- Protects the cast aluminium seat under the screws that hold a robot's elbow to its reducer.
- Twelve M10 cap screws, class 12.9, stand on a 90 mm pitch circle. Each is tightened to 38 kN, and its head is 16 mm across.
- The seat is flat, at the bottom of a round well of 108 mm diameter. A 46 mm hole in its middle must stay open for a gear shaft.
- The joint carries 1,500 N m at peak by friction, so the preload must not fade.
- Greasy, indoors, not seen after assembly.
- One per robot, 400 robots a year.

An M10 head on an 11 mm hole bears on only 106 mm². At 38 kN that is 358 MPa, too much for cast aluminium: it would yield, and the preload would go with it. Twelve loose washers could do the job, but one ring can't be left out by halves.

I laser the ring from 4.76 mm S355, drill the twelve holes and blacken it. It runs from 66 to 107 mm diameter, so the well centres it with 0.5 mm to spare and the heads lie fully on steel. The net area is about 4,400 mm², which brings the mean pressure on the aluminium down to 12 × 38,000 / 4,400 = 104 MPa.

The thickness makes that mean believable. Spreading at 45°, each head's load covers about 25 mm at the underside, and the screws stand only 23 mm apart.

The model, in CadQuery:

```python
"""Load ring."""

import cadquery as cq

CLEAR = {3: 3.4, 4: 4.5, 5: 5.5, 6: 6.6, 8: 9, 10: 11, 12: 13.5, 16: 18}
PLATE = 4.76
RV3_BOLTS = (90, 12, 10)
LOAD_RING = (66, 107)


def load_ring_blank():
    """Spreads the J3 carrier screws' preload over the casting"""
    return cq.Workplane("XY").circle(LOAD_RING[1] / 2).circle(LOAD_RING[0] / 2)


pcd, count, thread = RV3_BOLTS

result = (
    load_ring_blank()
    .extrude(PLATE)
    .faces(">Z")
    .workplane(origin=(0, 0, PLATE))
    .polarArray(pcd / 2, 180 / count, 360, count)
    .hole(CLEAR[thread])
)
```
